Two X frames raise the platform of a small lift, and this is the inner arm of each; two a year are needed, equal in length. Its three pivots lie on one line, at −48, 0 and +48 mm. At one end it turns on a 5 mm pin between two supports 4.6 mm apart. At the other, a cross rod is clamped to its inner face and a slide shoe to its outer face; the shoe's 5 mm spigot passes through this arm into the rod. In the middle it crosses the outer arm on a 5 mm pin fixed in that arm, whose near face is 5.6 mm beyond this arm's outer face; tracks 5 mm thick pass through that gap above and below the crossing, 11.2 mm apart when the lift is lowest. A leaning hand bends the middle with up to 590 N mm and pushes along the arm with 69 N.

The supports leave room for 4 mm of thickness with 0.3 mm on each side. With 12 mm of width and a 5.2 mm hole, the middle has a modulus of 88 mm³: 6.7 MPa in bending and about 2.5 from the push, without counting the hub. The push also passes to the outer arm 9.6 mm to the side, from middle to middle, and so bends this plate flatwise with up to 660 N mm. Beside the hub, where the modulus that way is 32 mm³, that is at most 21 MPa more. Together they make some 30 MPa, and printed PLA breaks near 50 along its layers.

The hub is the main feature. The other arm is 5.6 mm away, and a pin held only in 4 mm of plate would tilt. So a round boss, 10 mm across, rises 5.3 mm from the outer face and makes the hole 9.3 mm long, which gives the pin 8.5 mm of bearing between the chamfers. It stops 0.3 mm short of the other arm, and it is small enough to stay between the tracks.

The arm is PLA, printed flat with the hub up, so the layers run along it and carry the bending. One jig drills all three holes to 5.2 mm; both arms then have the same length and the platform doesn't twist.

The part in build123d (millimetres):

```python
"""Inner arm."""

from build123d import *

PLAY = 0.3  # between faces that pass each other
LEAD_IN = 0.4  # chamfer of the holes
PIN_HOLE = 5.2  # drilled; with the slots' play, the raised platform stays within a degree of level
ARM_L, ARM_W, ARM_T = 96, 12, 4  # between the end holes, width, thickness
RAIL_T = 5
HUB_D = 10  # on the inner arm: it carries the centre pin across the rail's width
INNER_HOLES = (-ARM_L / 2, 0, ARM_L / 2)


def lead_in(part, d, size=LEAD_IN):
    """Chamfers all rims of that diameter that lie in a level face."""
    rims = [e for face in part.faces().filter_by(Plane.XY) for e in face.edges().filter_by(GeomType.CIRCLE) if e.is_closed and abs(e.radius - d / 2) < 0.01]
    chamfer(rims, size)


def arm_outline(holes):
    """The foot lies at -x, the head at +x."""
    with BuildSketch(mode=Mode.PRIVATE) as outline:
        SlotCenterToCenter(ARM_L, ARM_W)
        with Locations(*[(x, 0) for x in holes]):
            Circle(PIN_HOLE / 2, mode=Mode.SUBTRACT)
    return outline.sketch


with BuildPart() as arm:
    extrude(arm_outline(INNER_HOLES), amount=ARM_T)
    with BuildSketch(Plane.XY.offset(ARM_T)):
        Circle(HUB_D / 2)
        Circle(PIN_HOLE / 2, mode=Mode.SUBTRACT)
    extrude(amount=RAIL_T + PLAY)
    lead_in(arm, PIN_HOLE)

result = arm.part
```
